Two cable plugs on each motor need a nut that grips and seals the cable, tightened by the user: 60,000 a year. Distances run outward along the cable, from the face round the plug's threaded neck.

- Neck: M12 x 0.75, 5 mm long, its first 1.2 mm without full thread.
- Cable: 5 to 6.2 mm.
- Rubber sleeve: 7.8 mm outside, 6 mm bore, from 1 to 9.2 mm.
- Claw round the sleeve: 9.3 mm across, from 2 to 8.9 mm, with six fingers pointing outward. The last 2 mm of tightening must bend their tips in by about 1 mm across.
- Diameter: 14.7 mm at most, in line with the plug's collar behind the nut.
- IP65, hosing, flame-retardant.

The nut has to turn tightening into a squeeze on the cable. Its bore therefore ends in a cone, from 9.5 down to 7.8 mm, which closes the claw's fingers as the nut advances. A 1 mm nose behind the cone stops the sleeve, and its 6.5 mm hole passes the thickest cable.

Glass-filled nylon is tough enough for a thin threaded ring, and it is moulded. The bore comes out plain at 11.25 mm and the M12 x 0.75 thread is cut afterwards, so the mould's core simply pulls out. The first 1.2 mm are opened to 12.2 mm to clear the neck's unfinished thread. Tightened down to 0.1 mm from the face, more than four turns engage.

At 14.4 mm the nut stays inside the 14.7 mm allowed and leaves at least 0.83 mm of wall under the flutes, thinnest round the 12.2 mm mouth. There are 36 of them over the 5.2 mm grip, for wet fingers. From there it tapers to 10 mm.

CAD program (FreeCAD, mm):

```python
"""Gland nut. z = 0 is its mouth, 0.1 mm outside the face round the neck when tight; z runs outward along the cable."""

import math
import FreeCAD as App
import Part
from FreeCAD import Vector

DRAFT = 1
GLAND_THREAD = 12
GLAND_RUN_OUT = 1.2
NUT_D = 14.4
NUT_L = 10.1
NUT_GRIP_L = 5.2
NUT_NOSE_D = 10
NUT_HOLE_D = 6.5
NUT_FLUTES, NUT_FLUTE_D = 36, 0.5
NUT_MOUTH_D, NUT_THREAD_L, NUT_BORE_D, NUT_BORE_L, NUT_CONE_D, NUT_CONE_END_D, NUT_NOSE_T = 12.2, 5.1, 11.25, 6.3, 9.5, 7.8, 1
ORIGIN, UP = Vector(0, 0, 0), Vector(0, 0, 1)


def lean(depth, angle):
    return depth * math.tan(math.radians(angle))


def turned(*points):
    """A closed (radius, z) outline, revolved about z."""
    outline = [Vector(r, 0, z) for r, z in points]
    return Part.Face(Part.makePolygon(outline + outline[:1])).revolve(ORIGIN, UP, 360)


def nut_room():
    return turned((0, 0), (NUT_MOUTH_D / 2, 0), (NUT_MOUTH_D / 2, GLAND_RUN_OUT), (NUT_BORE_D / 2, GLAND_RUN_OUT), (NUT_BORE_D / 2, NUT_BORE_L),
                  (NUT_CONE_D / 2, NUT_BORE_L + 0.2), (NUT_CONE_END_D / 2, NUT_L - NUT_NOSE_T), (NUT_HOLE_D / 2, NUT_L - NUT_NOSE_T), (NUT_HOLE_D / 2, NUT_L), (0, NUT_L))


def moulded_nut():
    nut = turned((0, 0), (NUT_D / 2, 0), (NUT_D / 2 - lean(NUT_GRIP_L, DRAFT), NUT_GRIP_L), (NUT_NOSE_D / 2, NUT_L), (0, NUT_L))
    rim = [e for e in nut.Edges if isinstance(e.Curve, Part.Circle) and e.CenterOfMass.z > NUT_L - 0.01]
    nut = nut.makeFillet(0.5, rim)
    # the seam of the grip goes into a flute, so that no land is split
    nut = nut.rotated(ORIGIN, UP, 180 / NUT_FLUTES)
    flute = Part.makeCone(NUT_FLUTE_D / 2, NUT_FLUTE_D / 2 + lean(NUT_GRIP_L + 1, DRAFT), NUT_GRIP_L + 1).translated(Vector(NUT_D / 2, 0, 0))
    nut = nut.cut([flute.rotated(ORIGIN, UP, (i + 0.5) * 360 / NUT_FLUTES) for i in range(NUT_FLUTES)])
    return nut.cut(nut_room())


result = moulded_nut().cut(Part.makeCylinder(GLAND_THREAD / 2, NUT_THREAD_L))
Part.show(result)
```
